On a robot's shoulder shaft, bearings and a friction clutch are clamped in one stack by a nut. The stack needs two equal distance pieces: one between the two bearings, one between the inner bearing and the first clutch plate.

Requirements:
- shaft diameter 15 mm;
- each gap is 12 mm long;
- the bearings are 6002, whose inner rings are about 20.4 mm across; outer rings and seals must stay free;
- one piece passes through a circlip with a free opening of 22.9 mm;
- the clamping force of 600 N runs through both pieces, and the end faces must be parallel so that the bearings sit square;
- 400 a year, indoors.

This is a turned ring, bored and parted off, then faced to length so that both ends are parallel.

The outer diameter is 19.5 mm. That stays on the bearings' inner rings, and leaves 1.7 mm all round inside the circlip. The bore is 15.1 mm: it slides over the shaft without play that would let it sit off the rings.

The wall is then 2.2 mm, with an area of 120 mm². The clamping force gives 600 / 120 = 5 MPa, so strength decides nothing. I choose 303 stainless steel because it cuts cleanly and needs no plating, which would change the length. The outer edges have 0.3 mm chamfers, so no burr lifts a bearing.

The model, in build123d:

```python
"""Shoulder spacer."""

from build123d import *

SPACER_L = 12
SHOULDER_SPACER = [(19.5, 0, 0.3), (19.5, SPACER_L, 0.3), (15.1, SPACER_L), (15.1, 0, 0.3)]


def outline(points, mode=Mode.ADD):
    """A polygon in the open sketch; a third number rounds that corner."""
    with BuildSketch(mode=Mode.PRIVATE) as shape:
        corners = [p[:2] for p in points]
        turn = sum(a[0] * b[1] - a[1] * b[0] for a, b in zip(corners, corners[1:] + corners[:1]))
        Polygon(*corners[::1 if turn > 0 else -1], align=None)
        for x, y, r in (p for p in points if len(p) > 2):
            fillet(shape.vertices().sort_by_distance((x, y, 0))[0], r)
    add(shape.sketch, mode=mode)


def chamfered(rows):
    """A turned outline with its chamfers worked out."""
    out = []
    for before, (d, z, *size), after in zip(rows[-1:] + rows, rows, rows[1:] + rows[:1]):
        for other in (before, after) if size else ():
            way = Vector((other[0] - d) / 2, other[1] - z).normalized() * size[0]
            out.append((d + 2 * way.X, z + way.Y))
        out += [] if size else [(d, z)]
    return out


def turn(rows, mode=Mode.ADD):
    with BuildSketch(Plane.XZ) as half:
        outline([(d / 2, z) for d, z in chamfered(rows)])
    revolve(half.sketch, Axis.Z, mode=mode)


rows = SHOULDER_SPACER

with BuildPart() as piece:
    turn(rows)

result = piece.part
```
